A streamlined shell has to be held to the flat side of a basket that swings out on a centrifuge. Your part lies between the two. Datum: the basket's hinge axis on its centre line; x sideways, y down. All in mm.

- Basket side: M20 threads at (±120, 430) and (±232, 900); 20 mm dowels at (±95, 350) and (±212, 820).
- Shell: M16 threads at (±325, 290), (±369, 612) and (±412, 935); 20 mm dowels at (±342, 419) and (±395, 806). Four more M16 screws pass from basket to shell at (±30, 254) and (±90, 254). Two pads of 44 mm at (±130, 1150) lean on your part in flight.
- In the way: two pin caps on the basket's flat side at (±250, 1100), 130 mm across and 10 mm thick, with screw heads 10 mm high on top.

The inside of the shell is 345 to either side at y = 230, 446 at y = 985, and ends at y = 1190. At full speed the shell pulls downward with 90 kN, and your part's own mass sees 195 g. Screw friction must not be counted on. Six a year.

The shell's 90 kN must go through dowels, so the plate's thickness follows from bearing pressure. A 10 mm plate of 6061-T6 weighs 17.7 kg and adds 34 kN of its own. The four dowels to the basket then take 31 kN each, or 31,000 / (20 x 10) = 155 MPa. At 5 mm it would be about 268 MPa, right at the yield of some 276 MPa. Steel would be stronger, but nearly three times as heavy at 195 g. The outline follows the inside of the shell with about 3 mm to spare. Below y = 985 only a tongue 330 mm wide goes on to 1,180, to back the two pads. It runs between the pin caps, 20 mm from each, and the wide part ends 50 mm above them. Screws have clearance holes, 18 mm for M16 and 22 mm for M20, so that only the dowels locate. Their holes are reamed together with the basket side and the shell. The rest is laser cut from flat plate.

The model, in FreeCAD:

```python
"""Bulkhead. The origin is the hinge axis on the centre line, but y is up here, so the brief's y are negative. The plate's face on the basket is z = 0."""

import FreeCAD as App
import Part
from FreeCAD import Vector

SIDES = (-1, 1)
HANGER_T = 60
FAIRING_TOP, FAIRING_HALF, FAIRING_FLARE, FAIRING_TAPER = -220, 367, 0.135, 0.22
FAIRING_WALL = 8
BULKHEAD_T, BULKHEAD_DROP = 10, 985
BULKHEAD_SCREWS, BULKHEAD_DOWELS = [[(s * x, y) for x, y in pair for s in SIDES] for pair in (((120, -430), (232, -900)), ((95, -350), (212, -820)))]
FAIRING_TOP_SCREWS, FAIRING_PADS = [(x, -254) for x in (-90, -30, 30, 90)], [(s * 130, -1150) for s in SIDES]  # in flight the nose pulls on the first and leans on the second


def drill(places, r):
    return [Part.makeCylinder(r, BULKHEAD_T + 2, Vector(x, y, -1)) for x, y in places]


SHEAR_PIN_D = 20


def fairing_half_width(y, z):
    return FAIRING_HALF + FAIRING_FLARE * (FAIRING_TOP - y) - FAIRING_TAPER * z


FAIRING_SEAT = HANGER_T + BULKHEAD_T
FAIRING_SCREWS, FAIRING_DOWELS = [[(s * round(fairing_half_width(y, FAIRING_SEAT) - 36), y) for y in rows for s in SIDES] for rows in ((-290, -612, -935), (-419, -806))]
BULKHEAD_HOLES = BULKHEAD_DOWELS + FAIRING_DOWELS  # the dowels carry the fairing's 90 kN without help from friction


def make_bulkhead():
    top = FAIRING_TOP - FAIRING_WALL - 6
    corners = [Vector(s * (fairing_half_width(y, FAIRING_SEAT) - FAIRING_WALL - 3), y, 0) for s, y in ((1, -BULKHEAD_DROP), (1, top), (-1, top), (-1, -BULKHEAD_DROP))]
    plate = Part.Face(Part.makePolygon(corners + corners[:1])).extrude(Vector(0, 0, BULKHEAD_T))
    plate = plate.makeFillet(22, [e for e in plate.Edges if e.BoundBox.ZLength > BULKHEAD_T / 2])

    tongue, end = FAIRING_PADS[1][0] + 35, FAIRING_PADS[1][1] - 30
    tab = Part.makeBox(2 * tongue, 10 - BULKHEAD_DROP - end, BULKHEAD_T, Vector(-tongue, end, 0))
    tab = tab.makeFillet(22, [e for e in tab.Edges if e.BoundBox.ZLength > BULKHEAD_T / 2 and e.CenterOfMass.y < end + 1])

    holes = drill(FAIRING_SCREWS + FAIRING_TOP_SCREWS, 9) + drill(BULKHEAD_SCREWS, 11) + drill(BULKHEAD_HOLES, SHEAR_PIN_D / 2)
    return plate.fuse(tab).removeSplitter().cut(Part.makeCompound(holes))


result = make_bulkhead()
Part.show(result)
```
